Four fingers, a thumb and an arm, all flat strips 8 mm wide and 1.6 mm thick, have to be joined into one rigid flat hand for a kit robot. Take the arm's inner M3 screw as datum; its second is 10 mm outward. The fingers lie parallel to the arm, 30 and 10 mm above it and 10 and 30 mm below it, each with screws at 0 and 10 mm outward. The thumb turns on a single screw 40 mm above the datum. The floor is 46 mm below the datum. A stalled drive can press 2 N square to the hand at one fingertip, 74 mm outward of the datum. Other models use the same 10 mm grid. A year's need is 20,000.

One plate behind all the strips keeps the hand flat, and two screws through each finger stop it from turning. The thumb has one, so it can be set at an angle.

The screw pattern needs two columns of eight holes, 10 mm apart. With 4 mm of edge that makes 18 × 78 mm. The lower edge then stays 12 mm off the floor. A third column and a ninth row in the middle give half-pitch places for other models, 27 holes in all.

The plate is 1.6 mm FR4, drilled and routed like any bare circuit board, which needs no tool of its own. Across a row of three holes 8.4 mm of width is left, or 3.6 mm³. Two newtons on an outer finger, 30 mm from the arm, bend it with 60 N mm: 17 MPa. They also twist it with 2 × 69 = 138 N mm, about 20 MPa in shear. Both are far below the laminate's strength.

The part in FreeCAD (millimetres):

```python
"""Palm. The origin is the middle of the face that lies on the strips, 5 mm outward of the datum screw and 5 mm above it.
+X runs outward to the fingertips, +Y down to the floor and +Z away from the strips."""

import FreeCAD as App
import Part
from FreeCAD import Vector

GRID, MARGIN, BOLT_HOLE, BOARD_T = 10, 4, 3.2, 1.6
STRIP_R = 0.6
LONG_STRIP = 8


def row(count, pitch=GRID):
    return [(k - (count - 1) / 2) * pitch for k in range(count)]


def span(holes):
    return (holes - 1) * GRID + 2 * MARGIN


w, h = span(2), span(LONG_STRIP)
places = [(x, y) for x in row(3, GRID / 2) for y in [*row(LONG_STRIP), 0]]

plate = Part.makeBox(w, h, BOARD_T, Vector(-w / 2, -h / 2, 0))
corners = [e for e in plate.Edges if e.BoundBox.ZLength > BOARD_T / 2]
plate = plate.makeFillet(STRIP_R, corners)

holes = [Part.makeCylinder(BOLT_HOLE / 2, BOARD_T + 2, Vector(x, y, -1)) for x, y in places]
plate = plate.cut(holes)

result = plate
Part.show(result)
```
